- Passes torque from a small pinion to a larger one that shares its axis, in a servo. Datum: the step on the larger pinion against which it seats.
- Seat: 11 teeth, module 0.5, 25 degrees, shift +0.5, turned down to 6.2 mm; root 4.75 mm; 4 mm long.
- Driving pinion: 10 teeth, module 0.3, 25 degrees, shift +0.5, at 8.8 mm centres, alongside the whole seat. Ratio 4.9.
- A 6.5 mm shaft stands 10.9 mm from the axis.
- Another gear turns 0.4 mm behind the datum.
- 2.5 N m in stall, 335 rpm unloaded, both ways; greased, -10 to 40 °C.
- 1,500 pieces yearly.

Ten teeth and a ratio of 4.9 make 49 teeth. At 8.8 mm centres the profile shift comes to -0.66 and the outside diameter to 14.9 mm, which clears the neighbouring shaft by 0.2 mm.

In stall the teeth carry 2,500 / 7.31 = 342 N. I use the whole 4 mm of the seat as face width, for 86 N/mm. The steel is 16MnCr5, hobbed and then case-hardened.

The hole is broached to the seat's own tooth form, 0.01 mm tight, so the teeth carry the torque and the press only holds the wheel in place. It starts from a 5.1 mm pilot, which stays clear of the seat's roots. The wheel's own teeth are cut 0.02 mm thin: half is running play, half is for growth in hardening.

The model, in FreeCAD:

```python
"""Third wheel."""

import math
import FreeCAD as App
import Part
from FreeCAD import Vector

STUB_PRESS = 0.01
LAST_CENTRES, FAST_CENTRES = 10.9, 8.8
ROOM_D = 17


class Gear:
    def __init__(self, module, teeth, shift, outside, backlash):
        self.module = module
        self.teeth = teeth
        self.shift = shift
        self.outside = outside
        self.backlash = backlash


PRESSURE_ANGLE = 25
PINION_SHIFT = 0.5
TOPPING = 0.1
SLOW_BACKLASH = 0.01
TIP_GAP = 0.15
QUENCH_GROWTH, NICKEL_GROWTH = 0.01, 0.01  # more off the teeth of the slow wheels, for what hardening and plating add to their meshes


def involute(angle):
    return math.tan(angle) - angle


def gear_pair(module, pinion_teeth, wheel_teeth, centres, backlash, shift=PINION_SHIFT, growth=0):
    """Pinion and wheel; the wheel's profile shift makes up the centre distance."""
    alpha, both = math.radians(PRESSURE_ANGLE), pinion_teeth + wheel_teeth
    working = math.acos(module * both / 2 * math.cos(alpha) / centres)
    wheel_shift = round(both * (involute(working) - involute(alpha)) / (2 * math.tan(alpha)) - shift, 2)
    pinion_outside = module * (pinion_teeth + 2 + 2 * (shift - TOPPING))
    wheel_outside = min(module * (wheel_teeth + 2 + 2 * wheel_shift), ROOM_D - 2 * TIP_GAP)
    return (Gear(module, pinion_teeth, shift, round(pinion_outside, 2), backlash),
            Gear(module, wheel_teeth, wheel_shift, round(wheel_outside, 2), backlash + growth))


_, THIRD_WHEEL = gear_pair(0.3, 10, 49, FAST_CENTRES, SLOW_BACKLASH, growth=QUENCH_GROWTH)
THIRD_PINION, _ = gear_pair(0.5, 11, 32, LAST_CENTRES, SLOW_BACKLASH, growth=QUENCH_GROWTH + NICKEL_GROWTH)


class Stub:  # a pinion's teeth, turned down where its wheel sits, and the hole that the wheel is broached from
    def __init__(self, outside, pilot):
        self.outside = outside
        self.pilot = pilot


THIRD_STUB = Stub(6.2, 5.1)
THIRD_FACE = 4


def root_d(gear):
    return gear.module * (gear.teeth - 2.5 + 2 * gear.shift)


def spline(points):
    curve = Part.BSplineCurve()
    curve.interpolate(points)
    return curve.toShape()


def gear_outline(gear, outside=None, grow=0):
    """Involute teeth, one of them on +x. grow adds to the diameters and to each tooth's thickness."""
    alpha = math.radians(PRESSURE_ANGLE)
    base = gear.module * gear.teeth / 2 * math.cos(alpha)
    root, tip = (root_d(gear) + grow) / 2, ((outside or gear.outside) + grow) / 2
    thickness = gear.module * (math.pi / 2 + 2 * gear.shift * math.tan(alpha)) - gear.backlash + grow

    def half_angle(r):
        return thickness / (gear.module * gear.teeth) + involute(alpha) - involute(math.acos(min(base / r, 1)))

    def polar(r, angle):
        return Vector(r * math.cos(angle), r * math.sin(angle), 0)

    foot = max(root, base)  # under the base circle the flank runs straight to the root
    flank, pitch, edges = [foot + (tip - foot) * (k / 5) ** 1.5 for k in range(6)], 2 * math.pi / gear.teeth, []
    for middle in (k * pitch for k in range(gear.teeth)):
        rise = [polar(r, middle - half_angle(r)) for r in flank]
        fall = [polar(r, middle + half_angle(r)) for r in reversed(flank)]
        before, after, onward = (polar(root, middle + a) for a in (-half_angle(root), half_angle(root), pitch - half_angle(root)))
        if foot > root:
            edges.append(Part.LineSegment(before, rise[0]).toShape())
        edges += [spline(rise), Part.Arc(rise[-1], polar(tip, middle), fall[0]).toShape(), spline(fall)]
        if foot > root:
            edges.append(Part.LineSegment(fall[-1], after).toShape())
        edges.append(Part.Arc(after, polar(root, middle + pitch / 2), onward).toShape())
    return Part.Face(Part.Wire(edges))


wheel = gear_outline(THIRD_WHEEL).extrude(Vector(0, 0, THIRD_FACE))
pilot_hole = Part.makeCylinder(THIRD_STUB.pilot / 2, THIRD_FACE)
stub_hole = gear_outline(THIRD_PINION, THIRD_STUB.outside, -STUB_PRESS).extrude(Vector(0, 0, THIRD_FACE))

result = wheel.cut(pilot_hole).cut(stub_hole)
Part.show(result)
```
